Background: a switch handle has to rest firmly at off and be held against its stop at either end of its throw. A sprung follower does this in each pole. Distances are from the handle's axis.

- It bears on the edge of a 3.2 mm thick lug. The edge lies at 8.7 mm in a notch at off, climbs to 9.7 by 8.5 degrees, and falls to 8.2 at 32 degrees, alike on both sides.
- It slides radially in a slot 6.2 mm high, cut in a 1.8 mm wall that runs through the middle of the lug.
- A compression spring, 3.6 mm outside and 0.5 mm wire, rests on the slot's end at 23 mm. It should be about 11.3 mm long with the handle at its stop, pushing with 11 N, and 13.4 N at the crest.
- It has to slide freely over a greased lug for the life of the switch. 200,000 a year.

The wall is both guide and slot, so the follower straddles it. A groove in its top and one in its bottom, 2.04 mm wide, ride on the 1.8 mm wall and keep the piece from tipping or falling out sideways.

The nose is a 60 degree wedge with a 0.8 mm radius, as wide as the lug. It drops into the notch yet rolls out over the crest without digging in.

The rear is forked, 4 mm between its legs, so the spring reaches deep inside and seats 3.4 mm behind the nose. A 2 mm pip centres it. That leaves the spring its 11.3 mm in a short slot. Acetal slides well on the handle and the wall, and injection moulding gives nose, grooves and pip in one piece.

CAD program (OpenSCAD, mm):

```openscad
// Detent. Its nose lies at y = 0, and its two grooves ride on the partition

$fn = 96;

WALL = 1.5;
PARTITION = 1.8;
DRAFT = 0.6;
// clearances of the grooves on the wall, of the spring between the legs, and of the pip in the spring
FIT = 0.12;
PLAY = 0.2;
SLACK = 0.3;
DETENT_SPRING_WIRE = 0.5;
DETENT_SPRING_OUTER = 3.6;
LUG_T = 3.2;
DETENT_R = 0.8;
DETENT_NOSE = 2.2;
DETENT_SEAT = 3.4;
DETENT_L = 9;
DETENT_W = 4.2;
DETENT_H = 7.9;
DETENT_SLOT = 6.2;

pocket = DETENT_SPRING_OUTER / 2 + PLAY;
eps = 0.01;

// A block on z = 0 that narrows by the mould's draft, or widens if the draft is negative.
// It can start below z = 0, on the same slopes.
module tapered(size, depth, draft = DRAFT, below = 0) {
    start = [for (s = size) s + 2 * below * tan(draft)];
    end = [for (s = size) s - 2 * depth * tan(draft)];
    translate([0, 0, -below])
        linear_extrude(depth + below, scale = [end[0] / start[0], end[1] / start[1]])
            square(start, center = true);
}

// Centres a spring that lies along y.
module pip(wire, outer, y, length) {
    r = outer / 2 - wire - SLACK;
    translate([0, y - eps, 0])
        rotate([-90, 0, 0])
            cylinder(h = length + eps, r1 = r + eps * tan(DRAFT), r2 = r - length * tan(DRAFT));
}

module wedge() {
    base = (DETENT_NOSE + DETENT_R) * tan(30);
    rotate([90, 0, 90])
        linear_extrude(LUG_T, center = true)
            hull() {
                translate([DETENT_R, 0])
                    circle(DETENT_R);
                translate([DETENT_NOSE, -base])
                    square([eps, 2 * base]);
            }
}

module grooves() {
    floor_z = (DETENT_SLOT - FIT) / 2;
    for (side = [-1, 1])
        translate([0, DETENT_NOSE, side * DETENT_H])
            rotate([-90, 0, 0])
                tapered([PARTITION + 2 * FIT, 2 * (DETENT_H - floor_z)],
                        DETENT_L - DETENT_NOSE + eps, -DRAFT, eps);
}

module fork() {
    translate([0, DETENT_L, 0])
        rotate([90, 0, 0])
            tapered([2 * DETENT_W, 2 * pocket], DETENT_L - DETENT_SEAT, below = eps);
}

module detent() {
    difference() {
        union() {
            wedge();
            translate([0, DETENT_NOSE, 0])
                rotate([-90, 0, 0])
                    tapered([DETENT_W, DETENT_H], DETENT_L - DETENT_NOSE);
        }
        grooves();
        fork();
    }
    pip(DETENT_SPRING_WIRE, DETENT_SPRING_OUTER, DETENT_SEAT, WALL);
}

detent();
```
